- This part cushions heel strike in a prosthetic foot and gives the energy back.
- Datum: the front end of its joint with the main spring above, 9 mm over the floor. The joint face is 48 mm long and rises rearward at 14.5°.
- Two M6 bolts cross the joint 16 mm behind the datum, 19 mm each side of the centreline. Their nuts sit below, with hexagonal flanges 22 mm across flats and 24 mm over the cut corners, a flat toward the toe, and sleeves 8.8 mm in diameter and 5 mm long.
- A 5 mm rubber sole butts against the front end.
- The heel must touch the floor 142 mm behind the datum. The cover leaves room to 155 mm behind it and 80 mm of width.
- Load at that contact, up and forward at 12° to the vertical: 1,330 N for 2 million cycles, 2,240 N proof, 4,480 N once.
- Give as much travel as this strength allows, and follow side slopes of 5°. The main spring is split lengthwise through the joint, so this part must tie its halves.
- Sweat and grit; 2,000 a year.

Strength sets the thickness. At the rear end of the joint the proof load has a lever of 89 mm, and 2,240 × 89 / (71 × 7² / 6) is about 345 MPa. The ultimate load doubles it to 690 MPa, so 7 mm of carbon/epoxy at 800 MPa is just enough. Behind the joint the spring thins to just under 5 mm at the tip, as the moment falls.

The panel is cured in a heated press, then drilled, notched, milled and slit. It arches down to a runner of 95 mm radius, so the contact rolls forward under load.

A 2.5 mm split lets each side follow the ground. It stops in a 5 mm hole, which leaves a 27.5 mm bridge to tie the halves. The 9 mm holes fit the nuts' sleeves, and their small countersinks clear the root radius. The nose thins to 5 mm to meet the sole.

The part in FreeCAD (millimetres):

```python
"""Heel spring.

x runs from toe to heel and is 0 at the top of the main spring's shank, on the axis of the pyramid that couples the foot to the leg.
y is 0 on the centreline, z on the floor. The brief's datum is land, at x = -84.7 and z = 9.
"""

import math
import FreeCAD as App
import Part
from FreeCAD import Vector

pad_t = 5  # rubber sole under the toes
ball_x = -116  # where the forefoot touches the floor
toe_r = 125
shank_t = 11
land_slope, land_length = 14.5, 48  # the flat on which the two springs are bolted together
heel_t, runner_t, runner_lift = 7, 5, 16  # the heel thins from the flat to the runner on which it stands
heel_top, heel_sole = (70, 18, 90), (68, 17.5, 95)  # each face's arch radius, fall and runner radius
nose_length = 5  # in front of the nuts the heel thins to the pads' thickness
heel_plan = [(141, 0), (139, 13), (130, 23), (107, 27), (65, 32), (24, 37.5), (-18, 38.5)]
edge_r, slot_w = 1.5, 2.5
notch_w, notch_depth = 9, 7  # the split flares at the heel's tip
heel_slot_end, relief_d = 14, 5  # the heel's split ends in a hole behind the bolts; the bridge in front of it ties the foot's halves
bolt_along, bolt_y = 16, 19
sleeve_hole_d, sleeve_sink_d = 9, 9.8


def sin(degrees):
    return math.sin(math.radians(degrees))


def cos(degrees):
    return math.cos(math.radians(degrees))


def way(slope):
    """A direction in the side view."""
    return Vector(cos(slope), 0, sin(slope))


def line(start, end):
    return Part.LineSegment(start, end).toShape()


def end_of(edge):
    return edge.valueAt(edge.LastParameter)


def bend(start, slope, radius, to_slope):
    """An arc in the side view that turns from one slope to another."""
    side = 90 if to_slope > slope else -90
    centre = start + way(slope + side) * radius
    middle, end = [centre - way(a + side) * radius for a in ((slope + to_slope) / 2, to_slope)]
    return Part.Arc(start, middle, end).toShape()


along, across = way(land_slope), way(land_slope + 90)
toe_centre = Vector(ball_x, 0, pad_t + toe_r)
land = toe_centre - across * toe_r  # front end of the flat, on the main spring's lower face


def heel_face(depth, height, arch_radius, drop, runner_radius):
    """One face of the heel spring: the flat at that depth under the joint, the arch, a straight fall, and the runner at that height over the floor."""
    start = land - across * depth
    flat = line(start, start + along * land_length)
    arch = bend(end_of(flat), land_slope, arch_radius, -drop)
    top = end_of(arch)
    runner_z = height + runner_radius * (1 - cos(drop))
    fall = line(top, top + way(-drop) * ((top.z - runner_z) / sin(drop)))
    return [flat, arch, fall, bend(end_of(fall), -drop, runner_radius, runner_lift)]


heel_upper, heel_lower = heel_face(0, runner_t, *heel_top), heel_face(heel_t, 0, *heel_sole)


def station(face, s):
    """The placement on a spring's lower face, s behind the heel bolts: x runs along the spring and z up through it."""
    run = s + bolt_along
    for edge in face:
        if run <= edge.Length:
            break
        run -= edge.Length
    inside = min(max(run, 0), edge.Length)
    parameter = edge.getParameterByLength(inside)
    ahead = edge.tangentAt(parameter)
    origin = edge.valueAt(parameter) + ahead * (run - inside)
    y_dir = Vector(0, 1, 0)
    return App.Placement(origin, App.Rotation(ahead, y_dir, ahead.cross(y_dir), "XYZ"))


def outline(plan):
    """A spring's outline as laid flat, from one side round its end to the other."""
    curve = Part.BSplineCurve()
    curve.interpolate([Vector(s, -y, 0) for s, y in plan[:0:-1]] + [Vector(s, y, 0) for s, y in plan])
    return curve.toShape()


def flank(face, plan, steps=120):
    """The edge of a spring, square to its lower face."""
    points = outline(plan).discretize(Number=steps + 1)
    places = [station(face, p.x) for p in points]
    rails = []
    for height in (-1.5 * pad_t, 1.2 * shank_t):
        rail = Part.BSplineCurve()
        rail.interpolate(
            Points=[place.multVec(Vector(0, p.y, height)) for place, p in zip(places, points)],
            Parameters=[float(k) for k in range(steps + 1)],
        )
        rails.append(rail.toShape())
    return Part.makeRuledSurface(*rails)


def side_view(lower, upper):
    """The face between a spring's lower and upper side."""
    back = line(end_of(lower[-1]), end_of(upper[-1]))
    front = line(upper[0].valueAt(upper[0].FirstParameter), lower[0].valueAt(lower[0].FirstParameter))
    return Part.Face(Part.Wire([*lower, back, *reversed(upper), front]))


def leaf(lower, upper, plan):
    """A spring cut to its outline, with both edges rounded."""
    half_width = max(y for s, y in plan) + 10
    blank = side_view(lower, upper).translated(Vector(0, -half_width, 0)).extrude(Vector(0, 2 * half_width, 0))
    pieces = blank.generalFuse([flank(lower, plan)])[0].Solids
    spring = min(pieces, key=lambda piece: piece.BoundBox.YLength)  # the piece inside the outline
    sides = [e for f in spring.Faces if isinstance(f.Surface, Part.BSplineSurface) for e in f.Edges]
    # all but the two upright edges at the front end
    return spring.makeFillet(edge_r, [e for e in sides if (e.CenterOfMass - land).dot(along) > 1])


def slot(face, start, length):
    """The lengthwise split."""
    kerf = Part.makeBox(length, slot_w, 2 * length, Vector(0, -slot_w / 2, -length))
    kerf.Placement = station(face, start)
    return kerf


def nose_relief():
    """What the heel spring's underside loses toward its front end"""
    rise_t = heel_t - pad_t
    corners = [(-nose_length, 2 * rise_t), (-nose_length, -rise_t), (2 * nose_length, -rise_t)]
    points = [land + along * u + across * (v - heel_t) + Vector(0, -50, 0) for u, v in corners]
    return Part.Face(Part.makePolygon(points + points[:1])).extrude(Vector(0, 100, 0))


def tip_notch():
    """The flare of the split at the heel's tip."""
    heel_tip = station(heel_lower, heel_plan[0][0]).Base
    corners = [(-notch_depth, 0), (notch_depth, -notch_w), (notch_depth, notch_w)]
    points = [heel_tip + along * u + Vector(0, v, 0) - across * (2 * heel_t) for u, v in corners]
    return Part.Face(Part.makePolygon(points + points[:1])).extrude(across * (4 * heel_t))


def bolt_places(height):
    """Where the two heel bolts' axes pass, at that height over the joint between the springs."""
    return [land + along * bolt_along + across * height + Vector(0, y, 0) for y in (-bolt_y, bolt_y)]


cutters = [slot(heel_lower, heel_slot_end, heel_plan[0][0]), nose_relief(), tip_notch()]

for place in bolt_places(-heel_t):
    cutters.append(Part.makeCylinder(sleeve_hole_d / 2, 2 * heel_t, place, across))
    cutters.append(Part.makeCone(sleeve_sink_d / 2, 0, sleeve_sink_d / 2, place, across))  # 90 degree countersink

relief = Part.makeCylinder(relief_d / 2, 4 * heel_t, Vector(0, 0, -2 * heel_t))
relief.Placement = station(heel_lower, heel_slot_end)
cutters.append(relief)

spring = leaf(heel_lower, heel_upper, heel_plan)
for cutter in cutters:
    spring = spring.cut(cutter)

result = spring.removeSplitter()
Part.show(result)
```
